A small servo in a robot's forearm drives the wrist by a toothed belt, and this part holds the motor and lets the fitter set the belt's tension; 400 a year. The motor has a 40 mm square flange, a 30 mm spigot 2.5 mm long and two M4 screws opposite each other on a 46 mm circle, weighs 0.8 kg, and pulls the belt with up to 50 N on top of 30 N of tension. The forearm offers a flat seat on two rails, 64 mm long and 56 mm apart, between which the motor hangs; it has room for a plate 74 mm along the belt and 82 across, with four M4 threads at the corners of a 44 by 68 mm rectangle, and the belt wheel's end turns 5 mm above that seat.

With 5 mm between seat and belt wheel, the plate can be 4 mm thick and still clear the wheel by 1 mm. In steel that also gives the motor's two M4 screws a thread as long as their diameter, which aluminium of this thickness wouldn't hold so well. Laser-cut S235 is enough for pulls of under 100 N, and it is zinc plated.

The outline is 64 by 80 mm, so the 74 mm of room lets it slide along the belt. Four slots, 4.5 mm wide, let it move 2 mm each way from the middle; the fitter pulls the motor back and tightens the four screws.

The 30 mm hole is bored after laser cutting, since it centres the motor's spigot.

The model, in OpenSCAD:

```openscad
/* J5 motor plate. */

$fn = 96;
eps = 0.01;

LEAD = 0.5;
CLEAR = 4.5;  // clearance hole for M4

// The motor's flange
spigot_d = 30;
circle_d = 46;
m = 4;
bolts = 2;

J5_PLATE = [64, 80, 4];
J5_SLOTS = [44, 68];
corner_r = 5;
slot_l = 4;  // between the centres of a slot's ends
thickness = J5_PLATE[2];


module rectangle(w, h, r) {
    offset(r) square([w - 2 * r, h - 2 * r], center = true);
}

module slot(length, d) {
    hull()
        for (x = [-length / 2, length / 2])
            translate([x, 0]) circle(d = d);
}

module j5_plate_outline() {
    difference() {
        rectangle(J5_PLATE[0], J5_PLATE[1], corner_r);
        for (a = [-1, 1], b = [-1, 1])
            translate([a * J5_SLOTS[0] / 2, b * J5_SLOTS[1] / 2])
                slot(slot_l, CLEAR);
    }
}

// A round recess through the plate, with a lead-in chamfer at z = 0.
module motor_pilot() {
    r = spigot_d / 2;
    rotate_extrude()
        polygon([
            [0, -eps],
            [r + LEAD + eps, -eps],
            [r, LEAD],
            [r, thickness + eps],
            [0, thickness + eps]
        ]);
}

module motor_screws() {
    for (k = [0 : bolts - 1])
        rotate([0, 0, -45 + 360 * k / bolts])
            translate([circle_d / 2, 0, -eps])
                cylinder(d = m, h = thickness + 2 * eps);
}


difference() {
    linear_extrude(thickness) j5_plate_outline();
    motor_pilot();
    motor_screws();
}
```
